This is the shoulder end of a manipulator's upper arm. It swings on a 15 mm pin, our datum, and holds a 45 x 1.5 mm arm tube that begins 45 mm below, with M4 holes on two sides 10 and 30 mm from its end.

Five cable pulleys, 31.4 mm across and 28 mm wide with their shims, sit in the middle of the pin. Their cables go down the tube up to 11 mm to each side and 14 mm to front and back. A front-to-back 6 mm pin, 65 mm down, holds a cable sheath. Neighbours on the pin leave 45 mm of width.

On the left face, 6 mm pins at 38 mm radius, 7.5 mm deep, take push rods, one 15° behind the upright and one 75° before it. A spacer block mounts there with an M6 screw and a 6 mm dowel, 24.5 and 37.5 mm down. A rod can push with 3.4 kN, shared with a second cheek. 160 a year.

Pulleys, rods and tube meet here at right angles, so the root is milled from one block of 6061 in four set-ups.

A slot 28.2 mm wide takes the pulleys with 0.2 mm to spare and leaves two cheeks of 8.4 mm. The left cheek grows out into two ears for the rod pins. Half of 3.4 kN on a 6 mm pin gives 1,700 / (6 x 7.5) = 38 MPa of bearing pressure. The holes are reamed for a press fit.

Below, a spigot of 41.8 mm diameter and 40 mm length slips into the tube's 42 mm bore, and M4 screws hold it from both sides. The cable way through it is 28.2 x 34 mm, which clears the cables at 14 mm. Its corners are rounded to 6.5 mm, because square ones would break through the spigot; the wall there is still 1.4 mm.

The model, in CadQuery:

```python
"""Root."""

from math import asin, atan2, cos, degrees, hypot, radians, sin
import cadquery as cq

SHOULDER = (-25, 55)
EDGE = 0.5  # lead-in on seats and spigots
PLAY = 0.1  # end play of a stack, and the slip of a spigot
PRESS = 0.02  # the hole for a dowel or a pressed ring is so much under
PIVOT_BEARING = (15, 28, 7)  # F6902
ROOT_R, ROOT_GAP, ROOT_SLOT, ROOT_END = 22.5, 14.1, 32, 45
EAR_R, EAR_END = 38, 9  # crank radius of the tie rods
EAR_DOWEL = (6, 26)
EAR_BLOCK_R = 31
EAR_BLOCK_PITCH = 13
UPPER_D, ARM_WALL, UPPER_SPIGOT = 45, 1.5, 40
UPPER_SCREWS = (10, 30)
PASSAGE = (2 * ROOT_GAP, 34, 6.5)  # cable way through root and elbow fork
SHEATH_STOP = (6, 41)
SHEATH_STOP_Z = -65


def heading(a, b):
    """Direction of the tangent from one circle (u, v, r) to the next; r is negative where the line goes round clockwise."""
    return degrees(atan2(b[1] - a[1], b[0] - a[0]) - asin((b[2] - a[2]) / hypot(b[0] - a[0], b[1] - a[1])))


def belt(plane, first, *circles):
    """The outline that runs counter-clockwise from a corner (u, v) round circles (u, v, r); a negative r is a hollow."""
    corner = (*first, 0)
    stops = [corner, *circles, corner]
    outline = plane.moveTo(*first)
    for before, (u, v, r), after in zip(stops, stops[1:], stops[2:]):
        if r == 0:
            outline = outline.lineTo(u, v)
            continue
        start, end = heading(before, (u, v, r)), heading((u, v, r), after)
        wrap = (end - start) % 360 if r > 0 else -((start - end) % 360)
        angles = [radians(start - 90 + wrap * k) for k in (0, 0.5, 1)]
        a, middle, b = [(u + r * cos(t), v + r * sin(t)) for t in angles]
        outline = outline.lineTo(*a).threePointArc(middle, b)
    return outline.close()


def crank(r, angle):
    """A point (u, v) at an angle back from the upright."""
    return r * sin(radians(angle)), r * cos(radians(angle))


SHOULDER_MIDDLE = sum(SHOULDER) / 2
EARS = [crank(EAR_R, SHOULDER_MIDDLE - 90), crank(EAR_R, SHOULDER_MIDDLE)]  # for the long tie rod, for the upright one
ROOT_BLOCK = 180


def block_holes(angle):
    """(u, v) of an ear block's screw and dowel."""
    return [crank(EAR_BLOCK_R + s * EAR_BLOCK_PITCH / 2, angle) for s in (-1, 1)]


UPPER_SPIGOT_R = UPPER_D / 2 - ARM_WALL - PLAY
ROOT_CHEEK = ROOT_R - ROOT_GAP


def make_root():
    end = -ROOT_END - UPPER_SPIGOT
    cheek = cq.Workplane("YZ", origin=(-ROOT_R, 0, 0))
    screw, dowel = block_holes(ROOT_BLOCK)

    body = (
        cq.Workplane("YZ")
        .moveTo(-ROOT_R, -ROOT_END)
        .lineTo(ROOT_R, -ROOT_END)
        .lineTo(ROOT_R, 0)
        .threePointArc((0, ROOT_R), (-ROOT_R, 0))
        .close()
        .extrude(ROOT_R, both=True)
    )
    ears = belt(
        cheek,
        (ROOT_R, -ROOT_END),
        (0, 0, ROOT_R),
        (*EARS[1], EAR_END),
        (*EARS[0], EAR_END),
        (-ROOT_R - 12, -16, -12),
        (-ROOT_R, -ROOT_END, 0),
    ).extrude(ROOT_CHEEK)
    spigot = (
        cq.Workplane("XY", origin=(0, 0, end))
        .circle(UPPER_SPIGOT_R)
        .extrude(UPPER_SPIGOT)
        .faces("<Z")
        .edges()
        .chamfer(EDGE)
    )
    slot = (
        cq.Workplane("XY", origin=(0, 0, -ROOT_SLOT))
        .rect(2 * ROOT_GAP, 2 * ROOT_END)
        .extrude(ROOT_SLOT + ROOT_END)
    )
    passage = (
        cq.Workplane("XY", origin=(0, 0, end))
        .rect(*PASSAGE[:2])
        .extrude(1 - end - ROOT_SLOT)
        .edges("|Z")
        .fillet(PASSAGE[2])
    )
    root = body.union(ears).union(spigot).cut(slot).cut(passage)

    # Threads are plain, at their major diameter.
    pivot = cheek.circle(PIVOT_BEARING[0] / 2).extrude(2 * ROOT_R)
    dowels = cheek.pushPoints([*EARS, dowel]).circle((EAR_DOWEL[0] - PRESS) / 2).extrude(ROOT_CHEEK)
    block_screw = cheek.pushPoints([screw]).circle(6 / 2).extrude(ROOT_CHEEK)
    sheath_stop = (
        cq.Workplane("XZ")
        .pushPoints([(0, SHEATH_STOP_Z)])
        .circle(SHEATH_STOP[0] / 2)
        .extrude(UPPER_SPIGOT_R, both=True)
    )
    upper_screws = (
        cq.Workplane("YZ")
        .pushPoints([(0, -ROOT_END - z) for z in UPPER_SCREWS])
        .circle(4 / 2)
        .extrude(UPPER_SPIGOT_R, both=True)
    )
    return root.cut(pivot).cut(dowels).cut(block_screw).cut(sheath_stop).cut(upper_screws)


result = make_root()
```
